Six bumper plates form an arc at each end of a warehouse robot, and a fixed frame behind them, 300 a year, guides them and stops them. The plates' faces start at the nose, 295 mm from the wheel axis, and follow three 100 mm facets a side, turned 10, 30 and 55 degrees; each plate slides in 12 mm on four 4.2 mm guides, 40 x 90 apart round a switch with an M8 bush, 175 above the floor, the guides' retaining screws seat 30 behind the face, and a plate pushed home passes on up to 184 N. The frame takes M4 screws from tabs on the two middle facets, at heights 100 and 254, and from posts whose outer faces are at x ±220.5, 112 from the axis, at heights 118 and 244, and it must let a drive slide out sideways that reaches 109 from the axis at heights 132 to 181.

One strip can hold all six facets in line, so I fold the frame from a single 3 mm sheet of 5052-H32, with seven bends and two end legs that lie on the posts. It is folded from the ends inward and powder coated. It stands from 84 to 272 above the floor.

Its inner face is 30 behind the plates' faces, where the guides' screws seat. The guide holes are 4.8 for 4.2 guides, so a plate pushed at one edge can tilt without jamming. Each facet also has an 8.2 hole for the switch and two slots for a cable tie.

The longest free stretch, from a tab's screws to a post's, is about 245 mm. Taken as a straight beam, 184 N in its middle gives 11.3 N m and about 43 MPa across the switch hole.

Each end leg has a notch 56 high that reaches to 111 from the axis, which lets the drive pass with 2 mm to spare.

The model, in CadQuery:

```python
"""Bumper frame, drawn at the robot's tail. x = 0 and y = 0 lie midway between the drive wheels, with +y toward the plates and +x to the robot's left.
z = 0 is the frame's lower edge, 84 above the floor. The skirt is the plates' outer faces."""

import math
import cadquery as cq

THIN, THICK = 2, 3  # sheet thicknesses; the frame is THICK
BEND_R = 4  # inner radius
CLEAR = {2.5: 2.9, 3: 3.4, 4: 4.5, 5: 5.5, 6: 6.6}
FLANGE_HOLE = 16
TIE_SLOT, TIE_BRIDGE = (7, 3), 4  # two slots leave a bridge for a cable tie
NOSE = 295
FACET_W, FACET_ANGLES = 100, (10, 30, 55)
BUMPER_Z = 175
GUIDES, GUIDE_L, GUIDE_HOLE = (40, 90), 28, 4.8  # the plates' guides slide through the frame
FRAME_INSET = THIN + GUIDE_L - THICK
FRAME_INSIDE = FRAME_INSET + THICK
FRAME_LOW, FRAME_TOP, FRAME_END = 84, 272, 100
SWITCH_BUSH = 8
FRAME_TIE = (0, 60)  # on each facet, from the switch
PAN_Z = 84
SHELF_TOP = 270
POST, POST_X, POST_Y = 25, 208, 112
POST_FACE = POST_X + POST / 2
POST_ROWS = (118, 244)
STANDOFF_L = 8
WING_WAY, WING_WAY_Z = (222, 56), 157  # notches in posts and frames let a drive's carrier pass
TAB_ROWS = (PAN_Z + FLANGE_HOLE, SHELF_TOP - FLANGE_HOLE)
SIDE_X = POST_FACE + THICK + STANDOFF_L


def polar(centre, radius, angle):
    return (centre[0] + radius * math.cos(math.radians(angle)), centre[1] + radius * math.sin(math.radians(angle)))


def corners():
    """The skirt's corners from the tail to the left side."""
    points = [(0, NOSE)]
    for angle in FACET_ANGLES:
        points.append(polar(points[-1], FACET_W, -angle))
    return points


def arc(inset, half):
    """The six rear facets, set in from the skirt, from x = half to x = -half."""
    points = []
    for corner, before, after in zip(corners(), (-FACET_ANGLES[0], *FACET_ANGLES), FACET_ANGLES):
        points.append(polar(corner, -inset / math.cos(math.radians(after - before) / 2), 90 - (before + after) / 2))
    x, y = points[-1]
    points.append((half, y - (half - x) * math.tan(math.radians(FACET_ANGLES[-1]))))
    return points[::-1] + [(-x, y) for x, y in points[1:]]


def facets(inset=0, z=0):
    """A plane on each rear facet, from left to right: x along it, y up, z outward."""
    left = [(polar(polar(corner, FACET_W / 2, -a), -inset, 90 - a), a) for corner, a in zip(corners(), FACET_ANGLES)]
    both = left[::-1] + [((-x, y), -a) for (x, y), a in left]
    return [
        cq.Plane(cq.Vector(*at, z), cq.Vector(*polar((0, 0), -1, -a), 0), cq.Vector(*polar((0, 0), 1, 90 - a), 0))
        for at, a in both
    ]


def tabs(z):
    """Where the two tabs at height z meet the bumper frame."""
    return facets(FRAME_INSIDE, z)[2:4]


def block(inset, half, bend):
    """All that lies within one face of the frame's sheet, with its bends rounded."""
    return (
        cq.Workplane("XY")
        .polyline([(half, FRAME_END), *arc(inset, half), (-half, FRAME_END)])
        .close()
        .extrude(FRAME_TOP - FRAME_LOW)
        .edges("|Z and (not <Y)")
        .fillet(bend)
    )


frame = block(FRAME_INSET, POST_FACE + THICK, BEND_R + THICK).cut(block(FRAME_INSIDE, POST_FACE, BEND_R))

tie_step = (TIE_BRIDGE + TIE_SLOT[1]) / 2
for facet in facets(FRAME_INSET, BUMPER_Z - FRAME_LOW):
    frame = frame.cut(
        cq.Workplane(facet)
        .circle(SWITCH_BUSH / 2 + 0.1)
        .rarray(*GUIDES, 2, 2)
        .circle(GUIDE_HOLE / 2)
        .pushPoints([(FRAME_TIE[0], FRAME_TIE[1] + side * tie_step) for side in (-1, 1)])
        .slot2D(*TIE_SLOT)
        .extrude(-THICK)
    )

for z in TAB_ROWS:
    for tab in tabs(z - FRAME_LOW):
        frame = frame.cut(cq.Workplane(tab).circle(CLEAR[4] / 2).extrude(THICK))

frame = frame.cut(
    cq.Workplane("YZ")
    .pushPoints([(POST_Y, z - FRAME_LOW) for z in POST_ROWS])
    .circle(CLEAR[4] / 2)
    .extrude(SIDE_X, both=True)
)
frame = frame.cut(cq.Workplane("XY").box(2 * SIDE_X, *WING_WAY).translate((0, 0, WING_WAY_Z - FRAME_LOW)))

result = frame
```
